Return air at up to 6 bar has to cross from one end plate of a small oil cylinder to the other, outside its barrel. The two plates face each other 117 mm apart. Each has a socket, 8 mm in diameter and 8 mm deep, with a mouth coned out to 9 mm; the sockets are in line, and a 4 mm drilling leaves each floor. Their common axis lies 58 mm from that of the barrel, which has a radius of 50 mm. Plates and barrel are drawn together by tie rods after this link is in place, and nobody can reach it afterwards. Coolant mist is present. 300 are wanted each year.

A loose tube, trapped between the two sockets, needs no fittings: once the plates are drawn together it can't get out. Its length is 132 mm against 133 mm from floor to floor, so it never holds the plates apart.

An O-ring near each end seals it. The grooves are 5.7 mm at the root and 2 mm wide, for a 1.5 mm cord, which the 8 mm socket squeezes to 1.15 mm, or by 23%. They start 2 mm from the ends, so the tube's tip finds the socket before the ring meets the cone.

The 4 mm bore matches the drillings, so the tube doesn't throttle the air. It leaves 0.85 mm of wall under the grooves, ample at 6 bar. The outside is 7.938 mm and passes the barrel with 4 mm to spare.

Stainless steel 304 needs no coating, which could flake under the seals. The ends and grooves are turned.

The part in CadQuery (millimetres):

```python
"""Air tube."""

import cadquery as cq

OIL_L = 117
TUBE_D = 7.938
SOCKET = 8

TUBE_L = OIL_L + 2 * SOCKET - 1

result = (
    cq.Workplane("XY")
    .circle(TUBE_D / 2)
    .extrude(TUBE_L)
    .faces("<Z or >Z")
    .edges()
    .chamfer(0.4)
    .faces(">Z")
    .workplane()
    .hole(4)
)

# grooves
for z in (2, TUBE_L - 4):
    groove = cq.Workplane("XY", origin=(0, 0, z)).circle(TUBE_D / 2 + 1).circle(5.7 / 2).extrude(2)
    result = result.cut(groove)
```
